Fixed pivot for the far end of a switch's toggle spring.

- Datum: underside of a 5 mm steel frame plate. The plate's top lies flat against the box's wall, so nothing may project there.
- The post hangs from the plate for good.
- Two spring guides, each 1.5 mm thick, lie face to face between 11.6 and 14.8 mm below the datum. One turns on the post by a 6.2 mm hole; the other's 6.8 mm fork straddles it. They swing 37°.
- The guides are slid on from below after the post is fixed, then must be held.
- The spring is 20 mm in diameter. It starts 13 mm from the post's axis and reaches up to 3.2 mm below the datum.
- Load: 384 N sideways at dead centre, 14 mm below the datum.
- Greased, indoor. Yearly need: 3,000.

The load acts 14 mm from the frame, so the post must resist tipping: 384 × 14 = 5,400 N·mm. A 6 mm pin all the way up would bend at 5,400 / 21.2 = 254 MPa. I make the body 16 mm in diameter and 11.5 mm long, and only the last part a 6 mm pin. The pin then sees 384 × 2.5 / 21.2 = 45 MPa.

The wide body also seats on the frame. Tipping about its edge pulls the 6 mm tail with 5,400 / 8 = 675 N, or 24 MPa. The tail is set flush in a 90° countersink, because the frame lies against the wall. At 8 mm radius the body stays 5 mm clear of the spring's end.

The pin leaves 3.4 mm for the guides. Below it, a groove 4 mm in diameter and 0.8 mm wide takes a snap-on clip, so the guides can go on after riveting.

The groove calls for turning. C10C is ductile enough for the tail to be set; the post is zinc plated.

The model, in build123d:

```python
"""Anchor post, drawn riveted and upside down: z = 0 is the frame plate's underside, and z points down from it."""

from build123d import *

SHEET = 1.5
PLATE = 3  # the two guides together
PLAY = 0.2
HEIGHT = 202
DOOR_GAP = 1
BOTTOM = SHEET + DOOR_GAP
TOP = BOTTOM + HEIGHT
PIN_D = 6
STUD_TAIL = 6
SINK = 0.25
SHOULDER = PLATE + 2 * PLAY
FRAME_T = 5
LEVER_Z = 186.5
POST_BODY = 16
FRAME_Z = TOP - SHEET - FRAME_T


def revolved(profile):
    """A round piece from its radii and heights, bottom to top."""
    with BuildPart() as part:
        with BuildSketch(Plane.XZ):
            Polygon((0, profile[0][1]), *profile, (0, profile[-1][1]), align=None)
        revolve(axis=Axis.Z)
    return part.part


def steps(z, *sections):
    """The profile of (diameter, length) sections stacked from z."""
    profile = []
    for d, length in sections:
        profile += [(d / 2, z), (d / 2, z + length)]
        z += length
    return profile


def riveted(sections, tail, grip):
    """A pin on its shoulder at z = 0. Its tail is set to a head on sheet, and flush in plate."""
    if grip == SHEET:
        foot = steps(-grip - 1.5, (1.5 * tail, 1.5), (tail, grip))
    else:
        foot = [(tail * (0.5 + SINK), -grip), (tail / 2, tail * SINK - grip), (tail / 2, 0)]
    return revolved(foot + steps(0, *sections))


ANCHOR_POST = [(POST_BODY, FRAME_Z - LEVER_Z), (PIN_D, SHOULDER), (4, 0.8), (PIN_D, 1.5)], STUD_TAIL, FRAME_T  # groove: DIN 6799

result = riveted(*ANCHOR_POST)
```
